Safety laser scanners watch the ground round a driverless field robot. Each hangs from a support on an upright face that has two M8 threads, side by side, 40 mm apart; the face goes on below them. The scanner is a 0.7 kg cylinder, 84 mm in diameter and 116 mm high, with two M5 threads 50 mm apart in its top. Its axis must lean 25° from the vertical, so that the plane it sweeps dips outward by 25°, and nothing may stand in front of it or beside it. Six a year, in rain and dust, with shaking of up to 5 g.

Hanging the scanner under a single shelf leaves its front and sides open. The bracket is one strip of 4 mm S235, 84 mm wide like the scanner, laser-cut, folded once and zinc-plated. The back plate is 40 mm high with two 9 mm holes, and the shelf slopes down by 25°, so the fold itself sets the aim.

Because the scanner leans, its lower end swings back toward the wall. Its screws therefore sit 105 mm out along the shelf: the lowest rear edge still clears the mounting face by 8 mm. The shelf is 150 mm long and covers the whole scanner against rain.

At 5 g the scanner pulls with 34 N, and its middle lies 0.12 m from the fold; the shelf's own 0.4 kg adds 19 N at 75 mm. Together that is at most 5.6 N m, or 25 MPa. Thinner sheet would hold, but any spring in the shelf would tilt the sweep.

The model, in FreeCAD:

```python
"""Scanner bracket. Its back is y = 0, with the origin between its screws."""

import math
import FreeCAD as App
import Part
from FreeCAD import Vector

X, Y, Z = Vector(1, 0, 0), Vector(0, 1, 0), Vector(0, 0, 1)
CLEAR = {3: 3.4, 4: 4.5, 5: 5.5, 6: 6.6, 8: 9, 10: 11, 12: 13.5, 14: 15.5, 16: 17.5}
SCANNER_BOLTS = 50
SCANNER_TILT, SCANNER_OUT, SCANNER_DROP = 25, 105, 25  # degrees; from the fold to the scanner's screws, along the shelf; from the M8 screws down to the fold
SHELF_L, SHELF_W, SHELF_H = 150, 84, 4
PAD_W = 30
GRID = 40


def drill(shape, d, starts, way, depth):
    # 1 mm over at each end
    return shape.cut([Part.makeCylinder(d / 2, depth + 2, start - way, way) for start in starts])


def both(size):
    return -size / 2, size / 2


def round_fold(shape, corner, radius):
    """Rounds the edge along x whose middle is at the corner."""
    edges = [e for e in shape.Edges if e.CenterOfMass.distanceToPoint(corner) < 1e-4]
    return shape.makeFillet(radius, edges)


SHELF = App.Rotation(X, -SCANNER_TILT).multVec(Y)
SHELF_UP = X.cross(SHELF)
SCANNER_SEAT = SHELF * SCANNER_OUT - Z * SCANNER_DROP

tip = SHELF * SHELF_L - Z * SCANNER_DROP
fold = Z * -SCANNER_DROP
inner_fold = fold + Vector(0, SHELF_H, SHELF_H * math.tan(math.radians((90 - SCANNER_TILT) / 2)))

# The section of a bent sheet, with an inner radius equal to its thickness
points = [
    Vector(0, 0, PAD_W / 2),
    fold,
    tip,
    tip + SHELF_UP * SHELF_H,
    inner_fold,
    Vector(0, SHELF_H, PAD_W / 2),
]
section = Part.Face(Part.makePolygon(points + points[:1]))
section.translate(X * (-SHELF_W / 2))
bracket = section.extrude(X * SHELF_W)
bracket = round_fold(bracket, fold, 2 * SHELF_H)
bracket = round_fold(bracket, inner_fold, SHELF_H)

bracket = drill(bracket, CLEAR[8], [X * x for x in both(GRID)], Y, SHELF_H)
bracket = drill(bracket, CLEAR[5], [SCANNER_SEAT + X * x for x in both(SCANNER_BOLTS)], SHELF_UP, SHELF_H)

result = bracket
Part.show(result)
```
